A sprung plate in a robot gripper slides 16 mm along three fixed steel rods, 5 mm in diameter, that stand 17 mm from its centre. This part guides the plate on one rod. The plate is 80 mm across and 3 mm thick, with a reamed 7 mm hole for the part; its upper face has to stay flush, because a screw head stops it there. A workpiece may push on the plate's very rim, and it mustn't lock. Below the plate, a spring of 7 mm outside and 5.8 mm inside diameter pushes against the part. With the plate fully down, 35 mm remains for both, of which the closed spring takes about 9 mm. Coolant washes the rods. We need 9,000 a year.

Locking sets the length. A push at distance a from a guide of length L locks it once 2 × friction × a exceeds L. The far rim is 40 + 17 = 57 mm from a rod, so a friction of 0.15 needs 17 mm. The plate's own 3 mm would lock at 10 mm. The bush is 18 mm long: 3 mm in the plate and 15 mm below it, well within the room beside the spring.

The spigot is 7.03 mm for a press fit and ends flush with the plate. Below it the body is 8 mm across. Its shoulder stops against the plate, and its lower end gives the spring a full seat. The bore is 5.1 mm, free enough on the rod for fine dirt.

Phosphor bronze slides on steel with only coolant to wet it. The part is small and round, so it is turned and reamed from bar in one setting.

CAD program (CadQuery, mm):

```python
"""Guide bush."""

import cadquery as cq

SLIP = 0.1  # play of the bore on the rod
BUSH_PRESS = 0.03
PUSHER_T = 3
GUIDE_D, GUIDE_SEAT_D, GUIDE_DROP = 8, 7, 15  # bushes under the pusher plate
ROD_D = 5


def make_guide_bush():
    """Long enough that a push on the plate's rim doesn't lock it."""
    bore, spigot = ROD_D + SLIP, GUIDE_SEAT_D + BUSH_PRESS
    return (
        cq.Workplane("XY")
        .circle(GUIDE_D / 2)
        .extrude(-GUIDE_DROP)
        .faces(">Z")
        .workplane()
        .circle(spigot / 2)
        .extrude(PUSHER_T)
        .faces(">Z")
        .edges()
        .chamfer(0.3)
        .faces(">Z")
        .workplane()
        .hole(bore)
    )


result = make_guide_bush()
```
